A small air cylinder lifts the release valve of a vacuum gripper. This is its body, hung under the valve's base inside the vacuum chamber. Datum: the base's underside, on the axis; depths run downward.

- A spigot of 19.9 mm on the base reaches 6 mm deep.
- The piston carries a 20 mm lip seal. At rest its lower face is 24.9 mm deep and the seal's lips are 23.9 mm deep. Raised, its top meets the spigot.
- 6 bar enters below the piston by an M5 fitting on the +y side. The space above it must breathe into the chamber.
- The base offers M3 threads at x = ±16, on spokes just under 8 mm wide. Air vents start 14 mm from the axis.
- The body is lowered through a 48 mm hole, already on the base.
- The chamber's floor is 41 mm deep.
- 100 a year; millions of strokes.

I mill a closed cup from aluminium 6061 and hard anodise it, so the seal runs on a hard bore. Bore 20 mm, outside 25 mm: that stays inside the vents' 28 mm circle. The cup is 27 mm long with a 1.5 mm floor. At 6 bar the floor sees 0.75 x 0.6 x 10² / 1.5² = 20 MPa.

The air port needs more wall than 2.5 mm, so a rib reaches out to 17.5 mm and covers a sliver of two vents. Its M5 core stops 1.5 mm short of the bore. A 1.2 mm passage goes on from there just above the floor, 24.2 to 25.4 mm deep, below the lips at rest, so the seal never crosses its edge. A second 1.2 mm hole at the spigot's end lets the upper side breathe.

Two lugs, 8 mm wide and 4 mm thick, follow the spokes. They reach 20 mm from the axis and so pass the 48 mm hole.

The model, in CadQuery:

```python
"""Cylinder body. The face that seats under the base lies on z = 0."""

import math
import cadquery as cq

CYLINDER_BORE, CYLINDER_D, CYLINDER_L, CYLINDER_FLOOR = 20, 25, 27, 1.5
LUG_AT, LUG_W, LUG_T, LUG_BLEND = 16, 8, 4, 5.5  # under two of the base's spokes
PORT_FACE, PORT_FACE_W, CYLINDER_PORT, PORT_CORE_L = 17.5, 13, 3.5, 6
PASSAGE, PASSAGE_Z, BREATHER_Z = 1.2, 0.7, 6.2  # over the floor, and under the base at the spigot's end
PORT = 5
PORT_L = 4
CORE = {3: 2.5, 4: 3.3, 5: 4.2, 6: 5}
CLEAR = {3: 3.4, 4: 4.5, 5: 5.5, 6: 6.6}
BREAK = 0.5  # lead-in chamfers
CYLINDER_HOLES = [(s * LUG_AT, 0) for s in (1, -1)]


def is_root(edge):
    corner = edge.Center()
    return math.hypot(corner.x, corner.y) < CYLINDER_D / 2 + BREAK and abs(corner.y) > BREAK


def cylinder_blank(length, lugs=False):
    """Round, with a rib at the back for the air port."""
    rib = cq.Workplane("XY").rect(PORT_FACE_W, PORT_FACE, centered=(True, False)).extrude(-length)
    blank = cq.Workplane("XY").circle(CYLINDER_D / 2).extrude(-length).union(rib)
    if lugs:
        blank = blank.union(cq.Workplane("XY").slot2D(2 * LUG_AT + LUG_W, LUG_W).extrude(-length))
    return blank.edges("|Z").filter(is_root).fillet(LUG_BLEND)


CYLINDER_INLET = (CYLINDER_PORT - CYLINDER_L, 0)
CYLINDER_PASSAGES = (CYLINDER_FLOOR + PASSAGE_Z - CYLINDER_L, -BREATHER_Z)

body = (
    cylinder_blank(CYLINDER_L)
    .union(cylinder_blank(LUG_T, lugs=True))
    .pushPoints([(0, 0)])
    .hole(CYLINDER_BORE, CYLINDER_L - CYLINDER_FLOOR)
    .edges(cq.selectors.NearestToPointSelector((0, 0, 0)))
    .chamfer(BREAK)
    .pushPoints(CYLINDER_HOLES)
    .hole(CLEAR[3], LUG_T)
)

# local x runs along the cylinder's axis
port_plane = cq.Workplane("ZX", origin=(0, PORT_FACE, 0))
body = (
    body.copyWorkplane(port_plane)
    .pushPoints([CYLINDER_INLET])
    .cboreHole(CORE[PORT], PORT, PORT_L + BREAK, PORT_CORE_L)
    .copyWorkplane(port_plane)
    .pushPoints([(z, 0) for z in CYLINDER_PASSAGES])
    .hole(PASSAGE, PORT_FACE - CYLINDER_BORE / 4)
)

result = body
```
